- Covers one side of a drone's landing-gear case. On one leg it encloses the servo, on the other the open rear. 60 a year.
- Datum: the case wall's outer face; x from its middle, outboard; heights from the aircraft's mid-plane.
- Wall: x ±33, from height −29 down, with M3 threads at (−24, −86) and (25.5, −73).
- Three M4 screw heads, 7 across and 4 high, at x −18, −4 and 16, height −33.
- Servo: 40 × 20, centred at (0, −60), standing 30 out. Its ears are 55 × 18. The lead leaves inboard at height −44, close to the wall.
- With the leg down, a round boss of the leg, radius 9, lies below at (−7, −99).
- Only dust, downwash and handling load it.

The leg's boss sets the shape. Its top reaches height −90, so a level floor at −94 would foul it. The floor therefore rises from −94 inboard to −76 outboard, and passes the boss with 3 mm to spare, yet leaves depth inboard for a screw post.

A sloped, thin-walled box with posts inside suits printing in PA12, with no mould to pay for. Walls are 1.6 mm and the end 2.2 mm, or 1.4 mm under the shallow recess in its outer face, enough for a cover that carries nothing. At 39 mm deep, it leaves about 7 mm behind the servo.

Two long M3 screws run through full-depth posts into the wall, so tightening them doesn't squeeze the box. The outboard post stands just clear of the servo's ears. Pockets of 8.5 mm clear the three screw heads, and a notch in the inboard wall lets the lead out.

The part in CadQuery (millimetres):

```python
"""Servo box, open toward the wall's outer face at z = 0.

Its y is the height, and its x runs outboard from the wall's middle.
GEAR_X, CHEEK_SCREWS and BOX_SCREWS count x from the aircraft's middle; the wall's middle is at GEAR_X.
"""

import cadquery as cq

HALF_GAP = 29
M3_CLEAR = 3.4
GEAR_X = 334
GEAR_L = 66
ROOF_T = 8
CHEEK_SCREWS = (316, 330, 350)
ROOF_Z = -HALF_GAP - ROOF_T
BOX_DEPTH, BOX_WALL, BOX_TOP, BOX_LOW, BOX_SCREWS = 39, 1.6, -32, (-94, -76), [(310, -86), (359.5, -73)]  # its floor rises from inboard to outboard
LEAD_Z = -44


def box_floor(x):
    """The height of the servo box's slanting floor."""
    inboard, outboard = BOX_LOW
    return inboard + (outboard - inboard) * ((x - GEAR_X) / GEAR_L + 0.5)


hand = 1

inboard, outboard = GEAR_X - GEAR_L / 2, GEAR_X + GEAR_L / 2
across = lambda x: hand * (x - GEAR_X)
section = [(across(x), z) for x, z in ((inboard, box_floor(inboard)), (outboard, box_floor(outboard)), (outboard, BOX_TOP), (inboard, BOX_TOP))]
screws = [(across(x), z) for x, z in BOX_SCREWS]

cavity = (
    cq.Workplane("XY")
    .polyline(section).close()
    .offset2D(-BOX_WALL)
    .extrude(BOX_DEPTH - 2.2)
    .edges("|Z").fillet(3 - BOX_WALL)
)
recess = (
    cq.Workplane("XY", origin=(0, BOX_TOP - 17, BOX_DEPTH - 0.8))
    .rect(32, 12)
    .extrude(0.8)
    .edges("|Z").fillet(1.5)
)
cheek_screws = (
    cq.Workplane("XY")
    .pushPoints([(across(x), ROOF_Z + ROOF_T / 2) for x in CHEEK_SCREWS])
    .circle(8.5 / 2)
    .extrude(4.5)
)
# way for the lead
lead = cq.Workplane("XY", origin=(across(inboard + 1.5), LEAD_Z, 0)).rect(3, 8).extrude(10)
bosses = cq.Workplane("XY").pushPoints(screws).circle(7.4 / 2).extrude(BOX_DEPTH - 1)
holes = cq.Workplane("XY").pushPoints(screws).circle(M3_CLEAR / 2).extrude(BOX_DEPTH)

result = (
    cq.Workplane("XY")
    .polyline(section).close()
    .extrude(BOX_DEPTH)
    .edges("|Z").fillet(3)
    .faces(">Z").edges().chamfer(1)
    .cut(cavity)
    .cut(recess)
    .cut(cheek_screws)
    .cut(lead)
    .union(bosses)
    .cut(holes)
)
```
